The upper and lower skins of a drone's left outer wing meet along the leading edge. They need a joint from inside over the whole panel.

What is fixed (mm; x from the aircraft's centre line, y aft of the leading edge):
- Skins: ABS, 0.7 thick, on a cambered section 13% thick. The chord falls from 200 at x 150 to 125 at x 1,420; the leading edge is straight.
- The root rib ends at x 153.5, and the wing tip's spigot begins at x 1,408. Between them the ribs begin at y 10.4.
- The skins grow 0.11 per kelvin over the panel, from -10 to 40 °C and hotter in the sun.
- At 30 m/s suction opens the seam with about 17 N per metre.

We make 100 aircraft a year, with one of these in each.

The lap is 1,253 mm long and must grow with the skins, or the bond shears each time the sun comes out. So it is ABS as well. A long, thin channel that tapers gently is easy to vacuum-form, and it widens toward its open rear, so it comes off the tool.

Its wall is 0.8 mm. It reaches from y 2.2 to y 10, which gives each skin a lap of nearly 8 mm and stops short of the ribs. At 17 N per metre the bond is hardly loaded.

The front is blunt and doesn't follow the skins' sharp nose. That is easier to form, and it leaves 1.5 mm behind the skins for a bead of epoxy along the seam. The flanks lie 0.15 mm inside the skins. Both ends stop short of root rib and tip.

The model, in CadQuery:

```python
"""Left nose lap."""

import math
import cadquery as cq

BOND = 0.15  # epoxy line
CENTRE_HALF, TIP_START = 150, 1420
ROOT_CHORD, TIP_CHORD = 200, 125
WING_FOIL = (0.13, 0.03)  # thickness and camber
EDGE = 0.9  # half thickness of a trailing edge
SKIN = 0.7
NOSE_LAP, LAP_T = 10, 0.8  # depth and wall of the strip that laps a leading edge's seam
LAP_BLUNT = 2.2  # a formed one is blunt, and leaves room for the seam's bead of epoxy
SPIGOT = 12
PANEL_LAP = (CENTRE_HALF + 4, TIP_START - SPIGOT - 1)
SIDES = (1, -1)  # left, right


def cos(degrees):
    return math.cos(math.radians(degrees))


def box(x0, x1, y0, y1, z0, z1):
    return cq.Workplane(origin=(x0, y0, z0)).box(x1 - x0, y1 - y0, z1 - z0, centered=False)


def foil_heights(y, chord, shape):
    """Top and bottom of a four-digit aerofoil, y behind its nose."""
    u, (thick, camber) = y / chord, shape
    half = 5 * thick * chord * (0.2969 * u**0.5 - 0.126 * u - 0.3516 * u**2 + 0.2843 * u**3 - 0.1036 * u**4) + EDGE * u
    middle = camber * chord * ((0.8 * u - u * u) / 0.16 if u < 0.4 else (0.2 + 0.8 * u - u * u) / 0.36)
    return middle + half, middle - half


def foil(x, chord, shape, depth=0.0, upto=1.0, count=20):
    """The aerofoil at station x, depth under the outer face, as far back as that share of the chord."""
    sides = []
    for side, out in enumerate(SIDES):
        points = [(depth, 0)]
        for k in range(1, count + 1):
            y = (chord * upto - depth) * (1 - cos(144 * k / count)) / (1 - cos(144))
            z = foil_heights(y, chord, shape)[side]
            rise = (z - foil_heights(y - 0.01, chord, shape)[side]) / 0.01
            shift = out * depth / math.hypot(1, rise)
            points.append((y + rise * shift * (k < count), z - shift))
        sides.append(points)
    return (
        cq.Workplane("YZ", origin=(x, 0, 0))
        .spline(sides[1][:0:-1] + sides[0], parameters=list(range(2 * count + 1)))
        .close()
        .val()
    )


def chord_at(x):
    return ROOT_CHORD + (TIP_CHORD - ROOT_CHORD) * (x - CENTRE_HALF) / (TIP_START - CENTRE_HALF)


def panel(depth=0.0, upto=1.0, past=20):
    """The left outer wing panel, run on past both ends."""
    ends = [foil(x, chord_at(x), WING_FOIL, depth, upto) for x in (CENTRE_HALF - past, TIP_START + past)]
    return cq.Workplane(obj=cq.Solid.makeLoft(ends, True))


def make_left_nose_lap():
    """A channel inside a leading edge; both skins are bonded on it."""
    outer = panel(SKIN + BOND).intersect(box(*PANEL_LAP, LAP_BLUNT, NOSE_LAP, -20, 20))
    inner = panel(SKIN + BOND + LAP_T, 0.8, 25).intersect(
        box(0, 2 * TIP_START, LAP_BLUNT + LAP_T, ROOT_CHORD, -30, 30)
    )
    return outer.cut(inner)


result = make_left_nose_lap()
```
